The floor of a small pump frame ties two uprights together and carries two light-beam switches that sense the carriage above.

Positions count from the rear upright's outer face (x) and the screw's centre plane (y).

- Uprights: 5 mm thick, 42 mm wide, centred at x = 2.5 and 85.5. They stand on the upper face, with M3 screws from below at y = ±10 and a 2 mm dowel at y = 0.
- Switches: centred at x = 24 and 57.5. Their ears seat 5 mm below the uprights' feet, held by M3 screws from below at y = ±9.5. Their towers, 6.3 mm long and 11.9 mm wide, rise past the plate.
- Carriage fin: 1.5 mm wide, sweeps x = 14.5 to 58.5 and dips 1 mm below the upper face.
- Load: the screw pushes the rear upright outward with 60 N, 28.5 mm below the upright's top. Of this, up to 60 x 28.5 / 50 = 34 N pulls on the floor along x.
- Quantity: 500 a year, indoors.

The uprights' feet and the switch ears fix the thickness at 5 mm. I mill the plate from 6061-T6 and anodise it; outline, slot and holes are all cut from the upper face, so switches and uprights share one reference.

One slot serves both switches and the fin. It is 13 mm wide, which leaves 0.55 mm each side of the towers, and starts at x = 14, 0.5 mm behind the fin's rearmost point. It is 54 mm long with 3 mm corners.

The switch screws thread straight into the plate, with 1.5 mm of wall between thread and slot. The uprights get clearance holes and blind dowel holes. The plate runs 0.5 mm past each upright. Six further M3 holes flank the slot at y = ±12.5.

The model, in OpenSCAD:

```openscad
// Bottom plate.

$fn = 96;

EDGE_BREAK = 0.3;
LEAD_IN = 0.3;
DRILL_ANGLE = 140;
M3 = 3;
M3_CLEAR = 3.4;
DOWEL_D = 2;
DOWEL_DRILL = 1.8;
DOWEL_REAM_DEPTH = 3.2;
DOWEL_DRILL_DEPTH = 3.8;
PLATE_T = 5;
BOX_L = 88;
BOX_W = 42;
BOTTOM_LIP = 0.5;                                        // past each upright
UPRIGHT_XS = [PLATE_T / 2, BOX_L - PLATE_T / 2];
FRAME_SCREW_Y = 10;
SLOT_R = 3;
SWITCH_XS = [24, 57.5];
SWITCH_SLOT_X0 = 14;
SWITCH_SLOT_L = 54;
SWITCH_SLOT_W = 13;
SPARE_XS = [32, 50];                                     // further tapped holes; the screws in four of them are only parked there
SPARE_EMPTY_X = 28;
SPARE_Y = 12.5;
SENSOR_HOLE_Y = 9.5;
eps = 0.01;

function both_sides(xs, y) = [for (x = xs, side = [-1, 1]) [x, side * y]];

FRAME_SCREWS = both_sides(UPRIGHT_XS, FRAME_SCREW_Y);
BOTTOM_DOWELS = [for (x = UPRIGHT_XS) [x, 0]];
SWITCH_SCREWS = both_sides(SWITCH_XS, SENSOR_HOLE_Y);
SPARE_SCREWS = both_sides(SPARE_XS, SPARE_Y);
BOTTOM_TAPS = concat(SWITCH_SCREWS, SPARE_SCREWS, both_sides([SPARE_EMPTY_X], SPARE_Y));

function point_length(d) = d / 2 / tan(DRILL_ANGLE / 2);

module through_hole(d) {
    translate([0, 0, -PLATE_T - eps])
        cylinder(h = PLATE_T + 2 * eps, d = d);
}

module chamfered_hole(d, depth) {
    translate([0, 0, -depth])
        cylinder(h = depth + eps, d = d);
    translate([0, 0, -LEAD_IN])
        cylinder(h = LEAD_IN + eps, r1 = d / 2, r2 = d / 2 + LEAD_IN + eps);
}

module drilled_hole(d, depth) {
    translate([0, 0, -depth])
        cylinder(h = depth + eps, d = d);
    translate([0, 0, -depth - point_length(d)])
        cylinder(h = point_length(d), r1 = 0, r2 = d / 2);
}

module dowel_hole(d) {
    chamfered_hole(d, DOWEL_REAM_DEPTH);
    drilled_hole(DOWEL_DRILL, DOWEL_DRILL_DEPTH);
}

module blank() {
    length = BOX_L + 2 * BOTTOM_LIP;
    hull() {
        translate([-BOTTOM_LIP, -BOX_W / 2, -PLATE_T + EDGE_BREAK])
            cube([length, BOX_W, PLATE_T - 2 * EDGE_BREAK]);
        translate([-BOTTOM_LIP + EDGE_BREAK, -BOX_W / 2 + EDGE_BREAK, -PLATE_T])
            cube([length - 2 * EDGE_BREAK, BOX_W - 2 * EDGE_BREAK, PLATE_T]);
    }
}

// hull of one child set at each corner centre of the slot
module slot_corners() {
    hull()
        for (x = [SWITCH_SLOT_X0 + SLOT_R, SWITCH_SLOT_X0 + SWITCH_SLOT_L - SLOT_R],
             y = [-1, 1] * (SWITCH_SLOT_W / 2 - SLOT_R))
            translate([x, y, 0])
                children();
}

module slot_edge_break() {
    slot_corners()
        translate([0, 0, -EDGE_BREAK])
            cylinder(h = EDGE_BREAK + eps, r1 = SLOT_R, r2 = SLOT_R + EDGE_BREAK + eps);
}

module switch_slot() {
    slot_corners()
        through_hole(2 * SLOT_R);
    slot_edge_break();
    translate([0, 0, -PLATE_T])
        mirror([0, 0, 1])
            slot_edge_break();
}

difference() {
    blank();
    switch_slot();
    for (p = FRAME_SCREWS)
        translate(p) through_hole(M3_CLEAR);
    for (p = BOTTOM_TAPS)
        translate(p) through_hole(M3);
    for (p = BOTTOM_DOWELS)
        translate(p) dowel_hole(DOWEL_D);
}
```
